- Fixed pivot for the right upper link of a crawler's camera lift.
- Datum: the pivot's axis, which runs across, and the robot's middle plane. The deck is 32 mm below the axis.
- Link: 24 mm wide, inner face 44 mm from the middle. A bush flange and a collar, 2 mm together, lie between it and the bracket. It swings forward and up, and turns on the collar's 10 mm sleeve, which an M6 screw clamps to the bracket.
- Lift housing: its side is 32 mm from the middle. Its shaft boss starts 18 mm ahead of the pivot.
- Deck: 10 mm thick, level to 44 mm from the middle and falling away at 30° outside that, over a hull wall that can be tapped 44 mm from the middle, from 20 mm behind the pivot backwards.
- Load: up to 200 N in the link's plane.
- Hosed down, splashed with sewage.
- 200 of this hand a year.

The pivot's seat must be 42 mm from the middle and the housing ends at 32 mm. That leaves room for an upright 9 mm thick, 1 mm clear of the housing.

The deck screws cannot stand under the link, where no key would reach them. I put the foot behind the pivot, with two M4 screws 26 and 42 mm back, clear of the link's 12 mm end. They pass through foot and deck into the hull.

The foot reaches 49 mm from the middle, but the deck is level only to 44 mm. Over the slope the outer 5 mm would hang up to 2.9 mm clear, and the screws would pull on the very edge of the seat. 200 N down at the link, 48 mm out, would tip the bracket outward with at least 200 × 4 = 0.8 N m, and the screws would have next to no lever against it. So I ask the deck's designer to leave a level pad under the foot, out to 50 mm from the middle and from 20 to 49 mm behind the pivot. It stands up to 3.5 mm above the slope, and the foot is flat to lie on it. Until the deck has this pad, the foot is badly seated and the bracket must not be fitted.

On the pad, the bracket can tip outward only over the line between two corners: the upright's, 11 mm ahead of the pivot and 42 mm out, and the foot's, 21 mm behind the pivot and 49 mm out. The 200 N act 3.5 mm outside that line, and the screws stand 6 and 9.4 mm inside it, so the rear one takes 200 × 3.5 × 9.4 / (6² + 9.4²), about 53 N.

The bracket's tail edge lies 48 mm behind the pivot and 32 mm below it. Pulled backwards and up, square to the line between them, 200 N turns the bracket about that edge with 200 × √(48² + 32²) = 11.5 N m. The screws stand 22 and 6 mm from the edge, so the front one takes 11 500 × 22 / (22² + 6²), about 490 N, which an M4 carries easily.

The upright ends in an 11 mm radius round the M6 thread and runs into the 8 mm foot with a 4.5 mm fillet, the cutter's radius. It is milled from 6061-T6.

CAD program (CadQuery, mm):

```python
"""Right link bracket.

Sizes count from the crawler's middle axle and middle plane (x forward, y left, z up); the pivot's axis lies at x = -115, z = 87.
It is built on the left and mirrored to the right.
"""

import cadquery as cq

CLEARANCE = {2: 2.4, 2.5: 2.9, 3: 3.4, 4: 4.5, 5: 5.5, 6: 6.6, 8: 9}  # ISO 273
DECK_Z = 55
DECK_FLAT = 44  # beyond it the deck falls away, but for the level pad asked for under the foot
LOWER_FOOT, OFFSET = (-81, 71), (34, -16)
UPPER_FOOT = (LOWER_FOOT[0] - OFFSET[0], LOWER_FOOT[1] - OFFSET[1])
UPPER_FOOT_Y = 44
BRACKET_Y, BRACKET_R, BRACKET_FOOT, BRACKET_SCREWS = 33, 11, 8, (-141, -157)

BRACKET_T = UPPER_FOOT_Y - 2 - BRACKET_Y
hand = "right"

x, z = UPPER_FOOT
tail = BRACKET_SCREWS[1] - 6

upright = (
    cq.Workplane("XZ", origin=(0, BRACKET_Y, 0))
    .moveTo(x + BRACKET_R, DECK_Z)
    .lineTo(x + BRACKET_R, z)
    .threePointArc((x, z + BRACKET_R), (x - BRACKET_R, z))
    .lineTo(x - BRACKET_R - 6, DECK_Z + BRACKET_FOOT)
    .lineTo(tail, DECK_Z + BRACKET_FOOT)
    .lineTo(tail, DECK_Z)
    .close()
    .moveTo(x, z)
    .circle(6 / 2)
    .extrude(-BRACKET_T)
    .edges("|Y")
    .edges(cq.selectors.NearestToPointSelector((x - BRACKET_R - 6, BRACKET_Y + BRACKET_T / 2, DECK_Z + BRACKET_FOOT)))
    .fillet(4.5)
)

foot = cq.Workplane("XY", origin=(tail, BRACKET_Y, DECK_Z)).box(
    BRACKET_SCREWS[0] + 5 - tail, DECK_FLAT + 5 - BRACKET_Y, BRACKET_FOOT, centered=False
)

screws = (
    cq.Workplane("XY", origin=(0, DECK_FLAT, DECK_Z))
    .pushPoints([(u, 0) for u in BRACKET_SCREWS])
    .circle(CLEARANCE[4] / 2)
    .extrude(BRACKET_FOOT)
)

bracket = upright.union(foot).cut(screws)
if hand == "right":
    bracket = bracket.mirror("XZ")

result = bracket
```
